Case half that carries the drive of a camera-head rotator; 1,200 a year, used in dust. Datum: output axis in the outer face, z inward, y lengthwise.
- Bearing 30 x 7 at z 3.5 to 10.5, on a 1 mm wave spring; 470 N radial. A 25.4 neck passes out.
- Gearmotor along y at z 19.5, 35 square, ending at y 90.5. It drives a bevel wheel on the output axis, 36.9 across, z 22 to 30.5. Bracket at z 20.5: M2.5 at (±18.8, 30), 2.5 pins at (±18.8, 35).
- Cover at z 29.5: 48 wide, y -23.5 to 101; M3 at (±19.5, 23), (±12, 96); 3 mm pins at (±21, 75).
- M8x1 lock screw: end y -23.5, z 16.
- M2.5 anchor: outer face, (7, 27).
- End y 101 takes 4.4 N m about x, 3.6 about z: M4 at x ±18, z 24; 3 mm pins at (-18, 7), (6, 24). Flush socket board 34 x 10.4 x 1.6 at z 13, open toward +x; M2 at x ±6.5, wires inward at x 0, the socket's pins at x 17.75.

Bearing and bracket must stay in line, so I want their seats cut from one side in one set-up. At 1,200 a year I mill the part from 6061-T6, with the gear room open to the seam, and anodise it black.

A 2.5 mm lip with a 26.2 mm bore holds the wave spring and lets the neck through. The floor steps with what lies on it: 9 mm round the bearing, 5.5 under the bracket, and 1.6 under the motor, which clears it by 0.4. Side walls are 2.5 mm, but thicken to 7.5 where the cover's front screws and the bracket sit. The nose is also 7.5 mm thick round the lock screw, for its thread.

The end wall is 8.5 mm. Tipping about the outer edge, 4.4 N m over 23 mm is 95 N on each M4, and 3.6 N m over 39.5 mm adds 91 N to one. The board's seat is 1.6 mm deep and runs out through the side, with a window behind it for the wires.

CAD program (CadQuery, mm):

```python
"""Housing."""

import math
import cadquery as cq

PITCH = {2: 0.4, 2.5: 0.45, 3: 0.5, 4: 0.7, 5: 0.8, 6: 1, 8: 1}
CORE = {2: 1.6, 2.5: 2.05, 3: 2.5, 4: 3.3, 5: 4.2, 6: 5, 8: 7}
CLEAR = {2: 2.2, 2.5: 2.9, 3: 3.4, 4: 4.5, 5: 5.3}
POINT_ANGLE = 140
RUN_OUT = 2
THREAD_LEAD = 0.2
LEAD, EDGE, DOWEL, DOWEL_PRESS = 0.3, 0.8, 3, 2.98  # lead-in of seats, chamfer of outer edges, m6 dowels pressed into undersize holes
DOWEL_PLAY = 0.03  # their mating holes are reamed oversize, so that both dowels of a pair go in
# holes are (diameter, depth, lead, point), threads are (diameter, depth)
DOWEL_HOLE, DOWEL_SEAT = (DOWEL + DOWEL_PLAY, 4.5, LEAD), (DOWEL_PRESS, 4.5, LEAD)
UP = (0, 0, 1)
DOWN = (0, 0, -1)
REAR = (0, 1, 0)
FRONT = (0, -1, 0)
SIDES = (-1, 1)
WIDTH, NOSE, TAIL, NOSE_RADIUS, TAIL_RADIUS = 48, 23.5, 101, 15, 2.5
SEAM = 29.5
SEAM_EDGE = 0.2
ROOM, ROOM_NOSE, ROOM_TAIL, ROOM_RADIUS, NOSE_ROOM_RADIUS = 21.5, 19.5, 92.5, 5.5, 12.5  # gear room
RIBS = [(16.5, 20, 38.5), (18.2, 72, 78)]  # inner face, from, to: for cover screws and bulkhead, and for dowels
LOCK_WALL, LOCK_WALL_TOP = 16, 22  # the nose is thicker round the lock screw
BEARING_FLOOR, BULKHEAD_FLOOR, MOTOR_FLOOR = 9, 5.5, 1.6
BULKHEAD_BAY, MOTOR_BAY, MOTOR_BAY_HALF, SMALL_RADIUS = 17.5, 29.7, 17.3, 3.2
OUTSIDE = 30
LIP = 2.5
LIP_BORE = 26.2
SEAT_LEAD = 0.5
COVER_SCREWS = [(s * x, y) for x, y in ((19.5, 23), (12, 96)) for s in SIDES]
COVER_SCREW_SEAT = (6, 4, 0, False)
COVER_SCREW_HOLE = (CLEAR[3], SEAM - 3)
SEAM_DOWELS = [(s * 21, 75, SEAM) for s in SIDES]
FIXTURE_HOLES, FIXTURE_HOLE = [(s * 19, 75, 0) for s in SIDES], (2.5, 2.5)
LOCK_HEIGHT, LOCK_TAP = 16, (8, NOSE - LOCK_WALL + 2)
END_SCREWS, END_TAP = [(s * 18, TAIL, 24) for s in SIDES], (4, 10.5)
END_DOWELS = [(-18, TAIL, 7), (6, TAIL, 24)]
GEARHEAD_FACE = 30
EAR_SEAT = 20.5
EAR_SCREW = 18.8
EAR_NOTCH = 25.6
NOTCH_RADIUS = 1.6
EAR_SCREWS, EAR_TAP = [(s * EAR_SCREW, GEARHEAD_FACE, EAR_SEAT) for s in SIDES], (2.5, 6.5)
EAR_DOWEL = 2.5
EAR_DOWEL_AT = 35
EAR_DOWELS, EAR_DOWEL_HOLE = [(s * EAR_SCREW, EAR_DOWEL_AT, EAR_SEAT) for s in SIDES], (EAR_DOWEL + DOWEL_PLAY, 4, LEAD)
ANCHOR = (7, 27)
ANCHOR_TAP = (2.5, BULKHEAD_FLOOR + 1.2)
PCB, SOCKET_HEIGHT = 1.6, 13
SOCKET_BOARD, SOCKET_BOARD_RADIUS, BOARD_PLAY = (10.4, 34), 2, 0.3
SOCKET_MOUTH = SOCKET_BOARD[1] / 2
PH_PINS_BACK = 6.25
SOCKET_BOARD_AT = WIDTH / 2 - SOCKET_MOUTH
SOCKET_BOARD_HOLES, SOCKET_BOARD_TAP = [(0, s * 6.5 - SOCKET_BOARD_AT) for s in SIDES], (2, 8)
WINDING_HEADER_AT = (0, -SOCKET_BOARD_AT)
WIRE_WINDOW, PIN_RELIEF, PIN_RELIEF_DEPTH, WINDOW_CORNER = (10, 7), (10, 4.6), 2.2, 2.2  # for the header of the motor's wires on the board's back, and for the socket's pins


def on(normal, points, tool):
    """Copies of a tool on a face that looks along normal."""
    return cq.Workplane().newObject(
        [tool.val().moved(cq.Plane(origin=p, normal=normal).location) for p in points]
    )


def level(points, z):
    return [(x, y, z) for x, y in points]


def turned(profile):
    return cq.Workplane("XZ").polyline(profile).close().revolve(360, (0, 0, 0), (0, 1, 0))


def point_of(d):
    return d / 2 / math.tan(math.radians(POINT_ANGLE / 2))


def drilled(d, depth, lead=0, point=True):
    r, tip = d / 2, point_of(d) * point
    mouth = [(r + lead, 0), (r, -lead)] if lead else [(r, 0)]
    return turned([(0, 0), *mouth, (r, -depth), (0, -depth - tip)])


def tapped(d, depth):
    r, core, floor = d / 2, CORE[d] / 2, depth + RUN_OUT * PITCH[d]
    tip = point_of(2 * core)
    return turned([(0, 0), (r + THREAD_LEAD, 0), (r, -THREAD_LEAD), (r, -depth), (core, -depth), (core, -floor), (0, -floor - tip)])


def rounded(width, height, radius):
    return cq.Sketch().rect(width, height).vertices().fillet(radius)


def symmetric(side):
    """A room from the corners of its right side."""
    return cq.Sketch().polygon([*side, *[(-x, y) for x, y in reversed(side)], side[0]])


def past_rib(face, y0, y1):
    return [(ROOM, y0 - ROOM + face), (face, y0), (face, y1), (ROOM, y1 + ROOM - face)]


def gear_room(front, radius):
    """The room between the walls, from y = front to the square end, past the ribs."""
    side = [(ROOM, front)]
    for rib in RIBS:
        side += past_rib(*rib)
    side.append((ROOM, ROOM_TAIL))
    return (
        symmetric(side)
        .vertices("not <Y").fillet(ROOM_RADIUS)
        .reset()
        .vertices("<Y").fillet(radius)
        .reset()
    )


def wide_bay(front):
    """The gear room behind a step that lies between the first ribs."""
    face, _, y1 = RIBS[0]
    side = [(face, front), (face, y1), (ROOM, y1 + ROOM - face)]
    for rib in RIBS[1:]:
        side += past_rib(*rib)
    side.append((ROOM, ROOM_TAIL))
    return symmetric(side).vertices().fillet(ROOM_RADIUS).reset()


def motor_bay():
    face, _, y1 = RIBS[0]
    side = [(face - 1, MOTOR_BAY), (face - 1, y1 + 2), (MOTOR_BAY_HALF, y1 + 8), (MOTOR_BAY_HALF, ROOM_TAIL)]
    return symmetric(side).vertices().fillet(SMALL_RADIUS).reset()


def ear_notches():
    y0, y1 = EAR_NOTCH, RIBS[0][2] + 12
    return rounded(2 * ROOM, y1 - y0, NOTCH_RADIUS).reset().moved(cq.Location(cq.Vector(0, (y0 + y1) / 2, 0)))


def hollow(sketch, z0, z1):
    return cq.Workplane("XY", origin=(0, 0, z0)).placeSketch(sketch).extrude(z1 - z0)


END_FACE = cq.Plane(origin=(SOCKET_BOARD_AT, TAIL, SOCKET_HEIGHT), xDir=UP, normal=REAR)  # its y is the rotator's x
SOCKET_SCREWS = [(SOCKET_BOARD_AT + y, TAIL - PCB, SOCKET_HEIGHT) for _, y in SOCKET_BOARD_HOLES]


def end_pocket(place, size, radius, depth):
    return cq.Workplane(END_FACE).center(*place).placeSketch(rounded(*size, radius)).extrude(-depth)


def socket_board_seat():
    """It runs out through the side."""
    width, length = [size / 2 + BOARD_PLAY for size in SOCKET_BOARD]
    return end_pocket((0, width / 2), (2 * width, 2 * length + width), SOCKET_BOARD_RADIUS + BOARD_PLAY, PCB)


def wire_window():
    return end_pocket(WINDING_HEADER_AT, WIRE_WINDOW, WINDOW_CORNER, TAIL - ROOM_TAIL)


def pin_relief():
    return end_pocket((0, SOCKET_MOUTH - PH_PINS_BACK), PIN_RELIEF, WINDOW_CORNER, PCB + PIN_RELIEF_DEPTH)


def make_housing():
    housing = (
        cq.Workplane("XY")
        .center(0, (TAIL - NOSE) / 2)
        .rect(WIDTH, NOSE + TAIL)
        .extrude(SEAM)
        .edges("|Z and >Y").fillet(TAIL_RADIUS)
        .edges("|Z and <Y").fillet(NOSE_RADIUS)
        .faces("<Z").edges().chamfer(EDGE)
        .faces(">Z").edges().chamfer(SEAM_EDGE)
    )
    housing = (
        housing
        .cut(hollow(gear_room(-ROOM_NOSE, NOSE_ROOM_RADIUS), LOCK_WALL_TOP, SEAM))
        .cut(hollow(gear_room(-LOCK_WALL, NOSE_ROOM_RADIUS), BEARING_FLOOR, SEAM))
        .cut(hollow(wide_bay(BULKHEAD_BAY), BULKHEAD_FLOOR, SEAM))
        .cut(hollow(motor_bay(), MOTOR_FLOOR, SEAM))
        .cut(hollow(ear_notches(), EAR_SEAT, SEAM))
    )
    housing = (
        housing
        .cut(on(UP, [(0, 0, BEARING_FLOOR)], drilled(OUTSIDE, BEARING_FLOOR - LIP, SEAT_LEAD, False)))
        .cut(on(DOWN, [(0, 0, 0)], drilled(LIP_BORE, LIP, LEAD, False)))
        .cut(on(DOWN, level(COVER_SCREWS, 0), drilled(*COVER_SCREW_SEAT)))
        .cut(on(UP, level(COVER_SCREWS, SEAM), drilled(*COVER_SCREW_HOLE)))
        .cut(on(UP, SEAM_DOWELS, drilled(*DOWEL_SEAT)))
        .cut(on(UP, EAR_SCREWS, tapped(*EAR_TAP)))
        .cut(on(UP, EAR_DOWELS, drilled(*EAR_DOWEL_HOLE)))
        .cut(on(DOWN, FIXTURE_HOLES, drilled(*FIXTURE_HOLE)))
        .cut(on(DOWN, level([ANCHOR], 0), tapped(*ANCHOR_TAP)))
        .cut(on(FRONT, [(0, -NOSE, LOCK_HEIGHT)], tapped(*LOCK_TAP)))
    )
    # square end: seat of the socket board, window for the motor's wires, mounting holes
    return (
        housing
        .cut(socket_board_seat())
        .cut(wire_window())
        .cut(pin_relief())
        .cut(on(REAR, SOCKET_SCREWS, tapped(*SOCKET_BOARD_TAP)))
        .cut(on(REAR, END_SCREWS, tapped(*END_TAP)))
        .cut(on(REAR, END_DOWELS, drilled(*DOWEL_HOLE)))
    )


result = make_housing()
```
